- Job: the driven rear wheel of a garden robot of up to 11 kg. It carries a soft tread and a snap-on cap.
- Datum: the shoulder of the drive shaft is 0; heights count outward along the axle.
- Shaft: 15 mm with two flats 12 apart, 15.9 long, then an M12 thread with a 24 mm washer and a lock nut.
- Inboard of 0, the drive's nose fills a radius of 15 mm. Stay clear of it.
- Tread: moulded on to the rim afterwards, from 5 to 34 high. It rolls at 220 mm diameter and needs at least 7 mm of depth.
- Cap: rests on the rim's outer face at 34. Five evenly spaced hooks, 6.2 wide, stand at radius 88 to 90 and catch inward by 0.7, on a face at 12.9.
- Loads: 108 N upright with the whole robot on one wheel; 8 N·m when it stalls.
- Wet grass, sun and stones.
- 80,000 a year.

Stiffness at low weight, and a surface that a polypropylene-based tread bonds to, point to PP-GF30, injection moulded with the parting line round the middle of the rim.

- One 3 mm web lies 13 to 16 mm out, where the cap's hooks need a face to catch. Five windows, 4.6 × 7 mm, let them through.
- Ten ribs, 2.2 mm thick, run from hub to rim on the inboard side. A ring at 22 mm radius ties them together and backs the hub.
- The bore copies the shaft with 0.1 mm of play. At 8 N·m each flat carries 8000 / (2 × 3) = 1,330 N on half its face, 4.5 × 16 mm, or about 19 MPa on average and twice that at the flat's edge.
- The hub is 16 mm long on 15.9 mm of flats. The nut squeezes it by 0.1 mm and then bears on steel, so the plastic can't creep loose.
- The rim is about 3 mm thick and 202 mm across, which leaves the tread 9 mm.

The part in build123d (millimetres):

```python
"""Wheel."""

import math
from build123d import *

DRAFT = 1
RIB_DRAFT = 0.6
CORNER_R = 1.6
THIN_CORNER_R = 1.4
RIB = 2.2
WHEEL_W = 29
RIM_R = 101
RIM_START = 5
WEB_Z = 13
HUB_L = 16
SLOTS = 5
SLOT_R = (34, 88)
SHAFT_D = 15
SHAFT_FLATS = 12


def tan(degrees):
    return math.tan(math.radians(degrees))


def section(*points):
    """A half section (r, z), to be revolved about z; a third number is the radius of that corner."""
    if any(len(point) > 2 for point in points):
        return Face(Plane.XZ * outline([(*point, 0)[:3] for point in points], 0))
    return Face(Wire.make_polygon([(r, 0, z) for r, z in points]))


def turned(*points):
    return Solid.revolve(section(*points), 360, Axis.Z)


def peg(d, z0, z1, draft=DRAFT, at=(0, 0)):
    """A round boss or core pin of diameter d at z0, which narrows by its draft toward z1."""
    return Pos(*at) * turned((0, z0), (d / 2, z0), (d / 2 - abs(z1 - z0) * tan(draft), z1), (0, z1))


def hole(d, z0, z1, at=(0, 0)):
    return peg(d, z0, z1, 0, at)


def outline(points, z, grow=0):
    """A closed line round corners (x, y, radius) that run anticlockwise, grown by so much."""
    places, runs = [Vector(p[0], p[1], z) for p in points], []
    for k, here in enumerate(places):
        a, b = (here - places[k - 1]).normalized(), (places[(k + 1) % len(places)] - here).normalized()
        turn = math.atan2(a.cross(b).Z, a.dot(b))
        out = Vector(a.Y + b.Y, -a.X - b.X).normalized()
        corner = here + out * (grow / math.cos(turn / 2))
        r = max(points[k][2] + math.copysign(1, turn) * grow, 0.2) if points[k][2] else 0
        reach, sink = r * abs(math.tan(turn / 2)), math.copysign(r / math.cos(turn / 2) - r, turn)
        runs.append((corner - a * reach, corner - out * sink, corner + b * reach) if r else (corner,))
    edges = []
    for run, after in zip(runs, runs[1:] + runs[:1]):
        if len(run) > 1:
            edges.append(Edge.make_three_point_arc(*run))
        edges.append(Edge.make_line(run[-1], after[0]))
    return Wire(edges)


def tapered(points, z0, z1, grow=0, draft=DRAFT):
    """A body on such an outline at z0, which narrows by its draft toward z1."""
    return Solid.make_loft([outline(points, z0, grow), outline(points, z1, grow - abs(z1 - z0) * tan(draft))], ruled=True)


def pad(w, l, z0, z1, r=0, draft=DRAFT, at=(0, 0)):
    return Pos(*at) * tapered([(x * w / 2, y * l / 2, r) for x, y in ((1, -1), (1, 1), (-1, 1), (-1, -1))], z0, z1, 0, draft)


def rib(a, b, z0, z1, t=RIB):
    """A rib from a to b in plan, with its root at z0."""
    run = Vector(b) - Vector(a)
    return Pos(Vector(a) + run / 2) * Rot(0, 0, math.degrees(math.atan2(run.Y, run.X))) * pad(run.length, t, z0, z1, 0, RIB_DRAFT)


WHEEL_FACE = RIM_START + WHEEL_W
WHEEL_PARTING = RIM_START + WHEEL_W / 2


def flatted(d, flats, z0, z1):
    return hole(d, z0, z1) & pad(flats, 2 * d, z0, z1, 0, 0)


with BuildPart() as wheel:
    revolve(section((0, 0), (10.3, 0), (10.45, WEB_Z, CORNER_R), (22, WEB_Z, THIN_CORNER_R), (22.2, 2), (24.2, 2), (24.4, WEB_Z, THIN_CORNER_R),
                    (RIM_R - 3.2, WEB_Z, CORNER_R), (RIM_R - 3, RIM_START), (RIM_R - 0.2, RIM_START), (RIM_R, WHEEL_PARTING),
                    (RIM_R - 0.2, WHEEL_FACE), (RIM_R - 3, WHEEL_FACE), (RIM_R - 3.2, HUB_L, CORNER_R), (0, HUB_L)), Axis.Z)
    with PolarLocations(0, 2 * SLOTS, 18):
        add([rib((9.5, 0), (RIM_R - 2, 0), WEB_Z, RIM_START + 0.5), rib((9.5, 0), (23, 0), WEB_Z, 2.5)])
    with PolarLocations(SLOT_R[1] + 2.3, SLOTS):  # windows for the cap's hooks
        add(pad(4.6, 7, WEB_Z, HUB_L, 0, -DRAFT), mode=Mode.SUBTRACT)
    add(flatted(SHAFT_D + 0.1, SHAFT_FLATS + 0.1, 0, HUB_L), mode=Mode.SUBTRACT)

result = wheel.part
```
